In the rotating head of a glass lifter, a Ø270 ring gear is screwed to the inner ring of a slewing bearing, and this part goes between them. Both have a 115 mm bore and twelve M8 screws on a 139 mm circle; the inner ring is 177 mm across, while the standing outer ring, Ø240, has its face in the same plane and must not touch the turning gear. The Ø42 body of a rotary union stands still in the middle, the 5.9 kN load hangs about 160 mm in front, the screws clamp with some 17 kN each, and 150 sets are built a year.

The gear is wider than the bearing's standing ring, so bolted flat it would rub. A 4 mm flange lifts it clear.

The gear must also run true to the bearing, and clearance holes cannot ensure that. The spacer therefore has a spigot on each face, 5 mm long and 0.05 mm under the 115 mm bores. Both are turned in line, so one piece sets the gap and centres the gear.

The flange is Ø164 and stays within the turning inner ring. The middle is open to Ø90, well clear of the union's body. Twelve 9 mm holes pass the screws.

The load's moment of 0.95 kN·m adds about 2.3 kN to the most loaded screw, far below its preload. All twelve screws together press on the flange with about 20 MPa, so mild steel S235 is ample. It is turned and zinc-plated.

The part in CadQuery (millimetres):

```python
"""Bearing spacer."""

import cadquery as cq

PIN_PLAY = 0.05
CLEAR = {3: 3.4, 4: 4.5, 5: 5.5, 6: 6.6, 8: 9, 10: 11, 12: 13.5, 16: 17.5}
SLEW = (115, 240, 28)
SLEW_PCD = (139, 217)
SLEW_SCREWS = 12
SPACER_T = 4

r = (SLEW[0] - PIN_PLAY) / 2
ring = (
    cq.Workplane("XZ")
    .polyline([(45, -5), (r - 1, -5), (r, -4), (r, 0), (82, 0), (82, SPACER_T), (r, SPACER_T), (r, SPACER_T + 4), (r - 1, SPACER_T + 5), (45, SPACER_T + 5)])
    .close()
    .revolve(360, (0, 0), (0, 1))
)
holes = (
    cq.Workplane("XY")
    .polarArray(SLEW_PCD[0] / 2, 0, 360, SLEW_SCREWS)
    .circle(CLEAR[8] / 2)
    .extrude(SPACER_T)
)

result = ring.cut(holes)
```
